A small garden canopy stands on two legs, one at each side. Each leg joins a roof bracket to the lawn.

- Datum: the heel, where the leg's back meets the ground.
- The upright leans back 26.5 degrees from vertical.
- The bracket's pad, 56 mm wide, lies on the upright's front. Two M8 bolts pass through at 126 and 310 mm from the heel, measured up the back; the pad ends at 372 mm.
- Snow: 95 N per leg, acting 319 mm in front of the heel. The leg must not rely on its pegs against tipping.
- Two 8 mm ground pegs with 90-degree heads of up to 16.5 mm must sit flush.
- A 4 mm gusset will be welded into the inner corner, 138 mm along the ground and 58 mm up the back.
- The leg must fit either side.
- Outdoors all year, on wet soil.
- 40,000 a year.

The load hangs 319 mm in front of the heel, so the foot runs forward 409 mm and ends 90 mm beyond it. The leg then stands without pull on its pegs.

One flat bar of S235, 48 × 6 mm, makes foot and upright with a single bend, 8 mm in inside radius. Being symmetrical across its width, it serves left and right.

The weakest section is the lower bolt hole. It lies 56 mm behind the heel, so the lever is 375 mm: 95 × 375 = 35,600 N mm. The bar left beside the 8.5 mm hole has a modulus of 39.5 × 6² / 6 = 237 mm³, which gives 150 MPa against a yield of 235.

The upright is 345 mm long and holds both bolts. The 9 mm peg holes, 163 and 381 mm in front of the heel, are countersunk to 17 mm so that the heads sit flush. Holes are punched before bending. Powder coating follows the welding of the gusset, so the joint is covered too.

The part in CadQuery (millimetres):

```python
"""Canopy leg. Its heel lies at x = 488, y = 0; x runs to the back, y up and z across the bar."""

import math
import cadquery as cq

LEAN, HEEL_Y, TOE_Y, LEG_W, LEG_T, LEG_BEND, LEG_L = 26.5, 488, 79, 48, 6, 8, 345
LEG_BOLTS = (126, 310)
FOOT_HOLES = (107, 325)
FOOT_HOLE, FOOT_SINK = 9, 17


def tan(degrees):
    return math.tan(math.radians(degrees))


def polar(radius, degrees):
    return radius * math.cos(math.radians(degrees)), radius * math.sin(math.radians(degrees))


# x runs up the leg's back
LEG = cq.Plane(origin=(HEEL_Y, 0, 0), xDir=(*polar(1, 90 - LEAN), 0), normal=(*polar(1, -LEAN), 0))
FOOT = cq.Plane(origin=(0, LEG_T, 0), xDir=(1, 0, 0), normal=(0, 1, 0))

heel = cq.Vector(HEEL_Y, 0)
knee = heel + cq.Vector(-LEG_T * tan(45 - LEAN / 2), LEG_T)
end = heel + cq.Vector(*polar(LEG_L, 90 - LEAN))
tip = end + cq.Vector(*polar(LEG_T, 180 - LEAN))


def leg_profile():
    """The leg from the side: foot, bend and upright."""
    return [(TOE_Y, 0), (heel.x, heel.y), (end.x, end.y), (tip.x, tip.y), (knee.x, knee.y), (TOE_Y, LEG_T)]


leg = (
    cq.Workplane("XY")
    .polyline(leg_profile())
    .close()
    .extrude(LEG_W / 2, both=True)
    .edges(cq.selectors.NearestToPointSelector(knee.toTuple()))
    .fillet(LEG_BEND)
    .edges(cq.selectors.NearestToPointSelector(heel.toTuple()))
    .fillet(LEG_BEND + LEG_T)
)

leg = (
    leg.copyWorkplane(cq.Workplane(LEG))
    .pushPoints([(u, 0) for u in LEG_BOLTS])
    .hole(8.5)
    .copyWorkplane(cq.Workplane(FOOT))
    .pushPoints([(y, 0) for y in FOOT_HOLES])
    .cskHole(FOOT_HOLE, FOOT_SINK, 90)
)

result = leg
```
